This piece steers one front wheel of a robot car. Its datum is where the vertical kingpin axis crosses the wheel's axle. It turns between two plates 24 mm apart, centred on the axle, on flanged bushes (flange 0.4 mm) that are held to its ends by 2.5 mm thread-forming screws reaching 5 mm in. It carries two 5 x 10 x 4 mm ball bearings with outer faces 3.5 mm inboard and 12 mm outboard. Steering balls on an M3 screw sit 24 mm behind and 5 mm inboard, above and below the axle's plane, and pull with up to 110 N. A fixed 5 mm hexagon post, 9.5 mm inboard, should stop it at 34 degrees as the inner wheel. The car needs a left and a right one, 4,000 a year together.

At 4,000 a year a mould pays, and glass-filled nylon takes both the arm's load and thread-forming screws. The shape is symmetrical about the axle's plane, so one part turned over serves both sides. The mould parts on that plane, with a side core for each bearing seat.

A 14 mm barrel holds the bearings. Moulded bores vary, so each seat is 10.1 mm with six crush ribs at 9.9 mm, and the ribs alone grip. The kingpin bosses are 22.8 mm over their ends. With two flanges that makes 23.6 mm, leaving 0.4 mm of play between the plates. Their 5.5 mm pilot holes stop short of the axle's bore.

The arm is 8 x 4.5 mm. Even with 110 N square to it, 17 mm from the barrel, it sees 1,870 / 48 = 39 MPa. A 6 mm wide lug beside the arm meets the post at 34 degrees, so the stop needs no extra piece.

The part in FreeCAD (millimetres):

```python
"""Knuckle. The kingpin is z and the axle x; turned over, it serves the other side. The lug beside the arm ends the steering on the post."""

import math

import FreeCAD as App
import Part
from FreeCAD import Vector

LEAD_IN = 0.3
KINGPIN_X = 28

ORIGIN, Z = Vector(0, 0, 0), Vector(0, 0, 1)
ALONG_X = App.Placement(ORIGIN, App.Rotation(Vector(1, 1, 1), 120))  # z to x, x to y


def turned(*spots):
    """A round piece about z, from the (radius, z) corners of its half section."""
    corners = [Vector(r, 0, z) for r, z in spots]
    return Part.Face(Part.makePolygon(corners + corners[:1])).revolve(ORIGIN, Z, 360)


POST_X = 18.5
POST_AF = 5
INNER_STOP = 34
BEARING_D = 10
BEARING_W = 4
BARREL_D, BARREL_FROM, BARREL_TO, BARREL_BORE = 14, -3.5, 12, 8.4
SEAT_RIBS, SEAT_RIB_R, SEAT_RIB_CIRCLE = 6, 0.6, 11
SEAT_D, CREST_D = BEARING_D + 0.1, BEARING_D - 0.1  # a seat grips by its crush ribs alone
KNUCKLE_H, KNUCKLE_BOSS_D, PILOT_D, PILOT_TIP_D, PILOT_DEPTH = 22.8, 6, 2.15, 2.05, 5.5
ARM_EYE, ARM_ROOT, ARM_W, ARM_T, ARM_HOLE_D = Vector(-5, 24, 0), Vector(3, 5, 0), 8, 4.5, 3.2
LUG_ROOT, LUG_W = Vector(1, 8, 0), 6
LUG_TIP = App.Rotation(Z, -INNER_STOP).multVec(Vector(POST_X - KINGPIN_X, (POST_AF + LUG_W) / 2, 0))
DRAFT, BOSS_BLEND, ARM_BLEND = 1, 0.4, 0.8


def bearing_bore():
    """Both bearing seats, with their ribs, and the way between them, along x."""
    crest, way = CREST_D / 2, BARREL_BORE / 2
    bore = turned((0, BARREL_FROM), (crest + LEAD_IN, BARREL_FROM), (crest, BARREL_FROM + LEAD_IN), (crest, BARREL_FROM + BEARING_W),
                  (way, BARREL_FROM + BEARING_W), (way + 0.1, BARREL_TO - BEARING_W), (crest, BARREL_TO - BEARING_W),
                  (crest, BARREL_TO - LEAD_IN), (crest + LEAD_IN, BARREL_TO), (0, BARREL_TO))
    bore = bore.rotated(ORIGIN, Z, 180 / SEAT_RIBS)  # keeps the seam between two ribs
    rib = Part.makeCylinder(SEAT_RIB_R, BARREL_TO - BARREL_FROM, Vector(SEAT_RIB_CIRCLE / 2, 0, BARREL_FROM))
    ribs = [rib.rotated(ORIGIN, Z, i * 360 / SEAT_RIBS) for i in range(SEAT_RIBS)]
    seats = [Part.makeCylinder(SEAT_D / 2, BEARING_W, Vector(0, 0, z)).cut(ribs)
             for z in (BARREL_FROM, BARREL_TO - BEARING_W)]
    bore = bore.fuse(seats).removeSplitter()
    bore.Placement = ALONG_X
    return bore


def slot(start, end, width):
    """A round-ended bar from start to end, as thick as the arm, halfway about z = 0."""
    along = (end - start).normalize() * (width / 2)
    side = Vector(-along.y, along.x, 0)
    outline = Part.Wire([
        Part.LineSegment(start - side, end - side).toShape(),
        Part.Arc(end - side, end + along, end + side).toShape(),
        Part.LineSegment(end + side, start + side).toShape(),
        Part.Arc(start + side, start - along, start - side).toShape(),
    ])
    return Part.Face(outline).translated(Vector(0, 0, -ARM_T / 2)).extrude(Vector(0, 0, ARM_T))


bore, top = bearing_bore(), KNUCKLE_H / 2

barrel = Part.makeCylinder(BARREL_D / 2, BARREL_TO - BARREL_FROM, Vector(0, 0, BARREL_FROM))
barrel.Placement = ALONG_X

boss_r = KNUCKLE_BOSS_D / 2
boss_tip_r = boss_r - top * math.tan(math.radians(DRAFT))
bosses = [Part.makeCone(boss_r, boss_tip_r, top, ORIGIN, way) for way in (Z, -Z)]
knuckle = barrel.fuse(bosses)
# where the boss leaves the barrel, above and below
boss_foot = [e for e in knuckle.Edges if BARREL_D / 4 < abs(e.CenterOfMass.z) < BARREL_D / 2]
knuckle = knuckle.makeFillet(BOSS_BLEND, boss_foot)

arm_hole = Part.makeCylinder(ARM_HOLE_D / 2, ARM_T + 2, ARM_EYE - Vector(0, 0, ARM_T / 2 + 1))
arm = slot(ARM_ROOT, ARM_EYE, ARM_W).cut(arm_hole)
knuckle = knuckle.fuse(arm)
# all round the arm, where it leaves the barrel
arm_foot = [e for e in knuckle.Edges if BARREL_D / 2 - 0.5 < e.CenterOfMass.y < BARREL_D / 2 - 0.01]
knuckle = knuckle.makeFillet(ARM_BLEND, arm_foot)

knuckle = knuckle.fuse(slot(LUG_ROOT, LUG_TIP, LUG_W)).removeSplitter()
# the upright corner between the lug's tip and the arm
lug_corner = [e for e in knuckle.Edges
              if abs(e.CenterOfMass.z) < 0.1 and LUG_TIP.y < e.CenterOfMass.y < LUG_TIP.y + LUG_W]
knuckle = knuckle.makeFillet(ARM_BLEND, lug_corner)

pilot = turned((0, top), (PILOT_D / 2 + LEAD_IN, top), (PILOT_D / 2, top - LEAD_IN), (PILOT_TIP_D / 2, top - PILOT_DEPTH), (0, top - PILOT_DEPTH))
knuckle = knuckle.cut([bore, pilot, pilot.mirror(ORIGIN, Z)])

result = knuckle
Part.show(result)
```
